On the side of a robot's arm, a junction box feeds a thick tool hose. One part is to carry the box and the hose's first clamp.

Coordinates in mm, from the middle of the arm's machined pad:
- The pad is about 160 × 80, with four M8 threads at (±65, ±25). The box's foot has the same pattern and lies on top.
- The clamp's middle is at (−175, 188). Its foot is 40 wide in x and 108 long in y, and its two M8 screws stand 88 apart along y.
- The hose may pull the clamp with 200 N in any direction.
- Wet hall, moving arm: keep it light.
- One per robot, 300 robots a year.

Both neighbours are flat and lie in one plane, so a flat plate joins them without a bend or weld. It is laser-cut from 10 mm aluminium 6061-T6, which needs no paint in a wet hall.

The outline follows the load: a 160 × 80 mm field under the box, a neck, and a strip under the clamp that tapers to 50 mm at its tip. The neck is at least 54 mm wide. A pull of 200 N square to the plate, 169 mm away, bends it with 34 N·m, and 34,000 / 900 mm³ is 38 MPa. Radii of 30 mm ease both inner corners of the neck.

Four 9 mm holes let the box's own screws clamp box and plate to the pad together. The clamp's two M8 threads are tapped in the plate, and 10 mm of thickness gives them enough length, so no nuts are needed behind it.

The part in OpenSCAD (millimetres):

```openscad
// Interface plate.

$fn = 96;

eps = 0.01;

M8_CLEARANCE = 9;

INTERFACE_THICK = 10;
INTERFACE_OUTLINE = [
    [-80, -40], [80, -40], [80, 40], [-60, 80],
    [-150, 246], [-200, 246], [-200, 110], [-80, 30]
];
OUTER_RADIUS = 8;
INNER_RADIUS = 30;

LOW_CLAMP = [-175, 188];
JUNCTION_BOLT_SPACING = [130, 50];
BIG_CLAMP_SPOTS = [[-44, 0], [44, 0]];
LOW_CLAMP_BOLT_SIZE = 8;

module outline() {
    // Round the outer corners, after the inner ones.
    offset(r = OUTER_RADIUS) offset(delta = -OUTER_RADIUS)
        offset(r = -INNER_RADIUS) offset(delta = INNER_RADIUS)
            polygon(INTERFACE_OUTLINE);
}

module through_hole(d) {
    translate([0, 0, -eps])
        cylinder(d = d, h = INTERFACE_THICK + 2 * eps);
}

module interface_plate() {
    difference() {
        linear_extrude(height = INTERFACE_THICK)
            outline();

        // Clearance holes for the junction bolts
        for (i = [-1, 1], j = [-1, 1])
            translate([i * JUNCTION_BOLT_SPACING[0] / 2, j * JUNCTION_BOLT_SPACING[1] / 2, 0])
                through_hole(M8_CLEARANCE);

        // Holes for the low clamp's bolts
        translate(LOW_CLAMP)
            rotate([0, 0, 90])
                for (spot = BIG_CLAMP_SPOTS)
                    translate(spot)
                        through_hole(LOW_CLAMP_BOLT_SIZE);
    }
}

interface_plate();
```
